A quadcopter's arm plugs into a tube of 27.95 mm outside diameter that stays in the frame, midway between two plates whose inner faces are 32 mm apart. Two of these parts hold each tube, 92 and 137 mm from the aircraft's centre, and the same part must serve at both places. In each plate are 3.4 mm holes 18.5 mm to either side of the tube's axis; the lower plate also has a 3.1 mm hole on the axis for a 3 mm dowel, which at the inner place goes on through the tube's wall. At the outer place a 32 mm shoulder on the tube stops against the part, 5 mm outboard of the holes, and the plates are 48 mm wide. The motor lifts with 61 N at 560 mm from the centre. We need 800 a year, for dry weather.

The lift acts 423 mm beyond the outer station, and the stations are 45 mm apart. The inner part therefore takes 61 × 423 / 45 = 573 N and the outer one 634 N, each pressed against a plate.

I mill a block of 6061-T6, 46 × 32 × 10 mm, that fills the gap, so this force passes by contact. The tube is bonded in a 28 mm bore, whose outboard mouth has a 0.5 mm chamfer. Half of the 10 mm thickness lies outboard of the screws, which puts the face where the tube's shoulder stops.

Two blind M3 threads, 7.5 mm deep, enter from above and two from below. The bore leaves only 2 mm of metal at top and bottom, so the screws stand beside it. A 5 mm radius scallop in each end saves weight between the threads and leaves 5 mm beside the bore. The dowel's hole is reamed to 2.98 mm for a press fit. Black anodising finishes the block, with threads and dowel hole masked.

CAD program (FreeCAD, mm):

```python
"""Arm block. The origin is on the tube's axis, midway through the block's thickness; x points outboard and z up."""

import FreeCAD as App
import Part
from FreeCAD import Vector

PITCH = {3: 0.5, 4: 0.7, 5: 0.8}
RUN_OUT = 3  # a blind hole is drilled this much deeper than its thread
DOWEL_PRESS = 0.02
FRAME_GAP = 32
POST_THREAD = 7.5
CLAMP_T = 10
BLOCK_W = 46
BLOCK_HOLES = 37
BLOCK_WAIST = 5
SLEEVE_D = 28

X = Vector(1, 0, 0)
Y = Vector(0, 1, 0)


def blind_thread(d, depth):
    """The room of a tapped hole that goes down from z = 0."""
    core = (d - PITCH[d]) / 2
    thread = Part.makeCylinder(d / 2, depth, Vector(0, 0, -depth))
    drill = Part.makeCylinder(core, depth + RUN_OUT, Vector(0, 0, -depth - RUN_OUT))
    return thread.fuse(drill).removeSplitter()


def lead_in(d, size):
    """The chamfer at the mouth of a hole that goes down from z = 0."""
    return Part.makeCone(d / 2, d / 2 + size, size, Vector(0, 0, -size))


part = Part.makeBox(CLAMP_T, BLOCK_W, FRAME_GAP, Vector(-CLAMP_T / 2, -BLOCK_W / 2, -FRAME_GAP / 2))
part = part.cut(Part.makeCylinder(SLEEVE_D / 2, CLAMP_T, Vector(-CLAMP_T / 2, 0, 0), X))
for y in (BLOCK_W / 2 + 1, -BLOCK_W / 2 - 1):
    part = part.cut(Part.makeCylinder(BLOCK_WAIST, CLAMP_T, Vector(-CLAMP_T / 2, y, 0), X))

part = part.cut(lead_in(SLEEVE_D, 0.5).rotated(Vector(), Y, 90).translated(Vector(CLAMP_T / 2, 0, 0)))
part = part.cut(Part.makeCylinder((3 - DOWEL_PRESS) / 2, FRAME_GAP, Vector(0, 0, -FRAME_GAP)))
for angle in (0, 180):
    for y in (BLOCK_HOLES / 2, -BLOCK_HOLES / 2):
        hole = blind_thread(3, POST_THREAD).translated(Vector(0, y, FRAME_GAP / 2))
        part = part.cut(hole.rotated(Vector(), X, angle))

result = part.removeSplitter()
Part.show(result)
```
